At the rear of a motor shaft, one nut clamps three things in a row: the rear bearing's inner ring, the part I'd like from you, and the resolver's rotor. It passes the clamping force on and sets where the resolver's rotor sits relative to its stator.

Measured from the bearing's rear face, the resolver's rotor must begin at 9 mm, within 0.05 mm. The shaft is 11.98 mm in diameter there. The bearing ring's face is flat between 16 and 20.4 mm in diameter, and its seal lies outside that. The resolver's rotor is flat between 13 and 20 mm. The stationary web round the part has a hole of at least 25.6 mm. Everything here turns at 3000 rpm, in a dry, closed space. One per motor, 3,000 a year.

Length is what counts: 9 mm, with the second face held to 0.05 mm from the first. Turning gives that directly, and a free-cutting steel, 11SMnPb30, keeps the cycle short. It is loaded only in compression, so nothing stronger is called for.

The bore is 12.05 mm, an easy slide on the shaft, since the nut and not the fit holds it. The outside is 19 mm. That bears on the bearing's inner ring, stays clear of the seal and leaves at least 3.3 mm to the web all round.

Each edge has a 0.5 mm chamfer, so the faces touch between 13 and 18 mm in diameter on the resolver's side, and between 16 and 18 mm on the bearing's. The ring is the same from both ends. It is blackened against rust in store.

CAD program (build123d, mm):

```python
"""Resolver spacer."""

from build123d import *

LEAD_IN = 0.5
REAR_BEARING, REAR_BEARING_AT = (15, 35, 11), -135
REAR_BEARING_END = REAR_BEARING_AT - REAR_BEARING[2]
RESOLVER_BORE = 12
RESOLVER_FRONT = -155
SPACER_D, SPACER_BORE = 19, RESOLVER_BORE + 0.05


def ring_section(bore, outside, z0, z1, edge=0.3):
    """The section of a ring with broken edges."""
    with BuildSketch(Plane.XZ) as sketch:
        with Locations(((bore + outside) / 4, (z0 + z1) / 2)):
            Rectangle((outside - bore) / 2, abs(z1 - z0))
        if edge:
            chamfer(sketch.vertices(), edge)
    return sketch.sketch


bore = SPACER_BORE
outside = SPACER_D
length = REAR_BEARING_END - RESOLVER_FRONT
edge = LEAD_IN

with BuildPart() as ring:
    revolve(ring_section(bore, outside, 0, length, edge), Axis.Z)

result = ring.part
```
